Top and bottom of a cage's main door are the same piece, 30,000 a year. It joins two upright stiles of 12 mm square tube whose middle lines are 127 mm to each side of the door's middle, and the door's corners must be closed. It also turns on the door's pivot: an upright 6 mm plain shoulder, 113 mm to the right of the middle, with 14.4 mm of length between its washer and its 10 mm head, which lies inside the door. Eighteen 2 mm wires are welded to its rear face, out to 110.5 mm from the middle. The load at the pivot is 11 N down and 4 N sideways, from the door and a clinging bird. The door is used daily indoors and wiped wet.

Mild steel tube, 12 mm square with a 1 mm wall, matches the stiles and takes up 12 of the 14.4 mm on the shoulder. The remaining 2.4 mm stays free, so the coated rail can't bind.

The ends are mitred at 45 degrees, with the long side of 266 mm outward. That closes the tubes' ends at the corners, where dirt and water would otherwise get in.

The pivot hole is 6.5 mm; with powder coat inside it is about 6.36 mm, a free fit on the 6 mm shoulder. It is drilled through both walls, 113 mm from the middle. Its edge then stays almost 5 mm clear of the mitre's inner corner, and the screw's head clears the stile by 3 mm. The piece is symmetrical but for this hole, so turned about its length it serves at the top and at the bottom.

The model, in CadQuery:

```python
"""Door rail. z runs along it, from the door's middle to the right; +x points outward, up at the top and down at the bottom."""

import cadquery as cq

TUBE, TUBE_CORNER = 12, 1.5
WALL = 1
WIDE_HOLE = 6.5                                         # turns on the pivot's 6 mm shoulder
ARCH_R = 144
DOOR_GAP = 5
DOOR_X = ARCH_R - TUBE - DOOR_GAP
HINGE_X = DOOR_X - 14


def square_bar(size, corner, length):
    return cq.Workplane("XY").rect(size, size).extrude(length / 2, both=True).edges("|Z").fillet(corner)


length = 2 * DOOR_X + TUBE

tube = square_bar(TUBE, TUBE_CORNER, length).cut(
    square_bar(TUBE - 2 * WALL, TUBE_CORNER - WALL, length)
)

# mitred ends, long on the +x side
mitre = (
    cq.Workplane("XZ")
    .polyline([
        (-TUBE, -(DOOR_X - TUBE)),
        (TUBE, -(DOOR_X + TUBE)),
        (TUBE, DOOR_X + TUBE),
        (-TUBE, DOOR_X - TUBE),
    ])
    .close()
    .extrude(TUBE, both=True)
)

hole = (
    cq.Workplane("YZ")
    .center(0, HINGE_X)
    .circle(WIDE_HOLE / 2)
    .extrude(TUBE / 2 + 1, both=True)
)

result = tube.intersect(mitre).cut(hole)
```
